A tank robot's lifting linkage has ten pivots, all alike. Each needs a pin that stands out from one side of a plate.
- Plate: 6 mm thick, with a reamed 15 mm hole. Its far side is open to a spanner.
- On the near side turns a flanged bronze bush, bore 25, 15 long, flange 38 across. It wants 0.5 mm of play at each end and must not slip off.
- Worst load: 4.6 kN across the pin, at the middle of the bush, either way.
- Slow swinging through up to 57 degrees, in sludge and wash water.
- The pin must come out for service, with hand tools, and must not turn with the bush.
- 400 a year.

Since the pin is held at one end only, the joint at the plate matters most. 4.6 kN acts 8 mm from the plate, which is 37 N m. A shoulder that bears from 7.5 to 12 mm radius then needs 8.8 kN of clamping to stay shut all round; at 3.1 kN the stud would tip over its edge. An M10 screw from the far side gives 14.5 kN at 250 MPa, so I put an M10 thread right through the stud.

The journal is 24.94 across and 16 long: the bush plus 0.5 mm at each end. Bending in it is only 25 MPa, even with the thread through it. A 14.96 mm spigot centres it in the plate. It is 5.5 long, shorter than the plate, so the screw clamps the plate and doesn't bottom on the spigot. The screw's head, 16 across flats, is too small to bear round a 15 mm hole, so a washer 30 across and 2.5 thick goes under it. Friction at the shoulder holds only about 2.2 kN sideways and the spigot takes the rest, so the stud can shift a few hundredths as the load reverses: the screw goes in with thread lock.

I turn it from 304 hexagon bar. The 32 mm hexagon stays as a 5 mm head, which keeps the bush on and gives a spanner its hold.

The part in CadQuery (millimetres):

```python
"""Pivot stud."""

import math

import cadquery as cq

LEAD = 0.5  # lead-in chamfers
BUSH_L = 15
PIN_D = 25
END_PLAY = 0.5
STUD_HEAD, STUD_HEAD_T, STUD_JOURNAL, STUD_SPIGOT, STUD_HOLE = 32, 5, BUSH_L + 2 * END_PLAY, 5.5, 15

STUD_PROFILE = [(PIN_D / 2 - 0.03, -STUD_JOURNAL), (PIN_D / 2 - 0.03, -LEAD), (PIN_D / 2 - 0.03 - LEAD, 0), (STUD_HOLE / 2 - 0.02, 0),
                (STUD_HOLE / 2 - 0.02, STUD_SPIGOT - LEAD), (STUD_HOLE / 2 - 0.02 - LEAD, STUD_SPIGOT)]

head = (
    cq.Workplane("XY", origin=(0, 0, -STUD_JOURNAL))
    .polygon(6, STUD_HEAD / math.cos(math.pi / 6))
    .extrude(-STUD_HEAD_T)
)

stud = (
    cq.Workplane("XZ")
    .polyline([(0, -STUD_JOURNAL), *STUD_PROFILE, (0, STUD_SPIGOT)])
    .close()
    .revolve(360, (0, 0, 0), (0, 1, 0))
    .union(head)
    .faces("<Z")
    .workplane(origin=(0, 0, 0))
    .hole(10)  # M10
)

result = stud
```
